Rubber diaphragms in an air-driven pump are gripped at the centre between pairs of discs, and this is the disc: 12,000 a year, four to a pump. An M12 bolt passes through it and clamps it against the end of a 19 mm rod or under a 20 mm sealing washer. Between the two discs of a pair, inside the rubber, a 24 mm steel shim 2 mm thick takes the bolt's clamping force and sets the squeeze on the rubber. The rubber is 2.2 mm thick and flexes freely beyond radius 45 as the centre travels 17 mm each way. The pull from rubber to rod is estimated at up to 7 kN. On the air side the disc's back also pushes a 10 mm valve pin 27 mm off centre and, if the rod overruns, stops against a 32 mm plastic bush. The chambers leave a space 102 mm across and 10.5 mm deep behind the rubber. One side is wet with diesel or detergent.

The pull bends the disc round a rod end only 19 mm across, and the valve pin taps it at every stroke. I therefore use 5 mm of 420 stainless, hardened and tempered low so that it keeps its corrosion resistance. At 12,000 a year, blanking and pressing beat turning.

The disc is flat to radius 37. That grips the rubber inside its fold and gives the pin, which reaches out to about radius 32, a flat back to push on.

Beyond it the rim curls away through 60° on a 15 mm face radius, further than the rubber should follow, so the rubber rolls on a smooth curve and never bends over an edge. The finished disc is 100 mm across and 10 mm deep. The press leaves the rim's edge square to the curled sheet, not upright with a flat back as drawn, so the rim is pressed round to 70° and its edge and back are turned to shape before hardening. With a 12.2 mm hole the same piece serves on the air and the liquid side.

CAD program (build123d, mm):

```python
"""Diaphragm plate. It bears on the rubber at z = 0; its rim curls away further than the fold can follow."""

from build123d import *

PLATE_T, PLATE_FLAT_R, PLATE_BEND_R, PLATE_BEND, PLATE_HOLE = 5, 37, 10, 60, 12.2

with BuildPart() as plate:
    with BuildSketch(Plane.XZ):
        with BuildLine():
            face, back = (CenterArc((PLATE_FLAT_R, PLATE_T + PLATE_BEND_R), r, -90, PLATE_BEND) for r in (PLATE_BEND_R + PLATE_T, PLATE_BEND_R))
            add([face, back])
            Polyline(face @ 1, ((face @ 1).X, (back @ 1).Y), back @ 1)
            Polyline(face @ 0, (PLATE_HOLE / 2, 0), (PLATE_HOLE / 2, PLATE_T), back @ 0)
        make_face()
    revolve(axis=Axis.Z)

result = plate.part
```
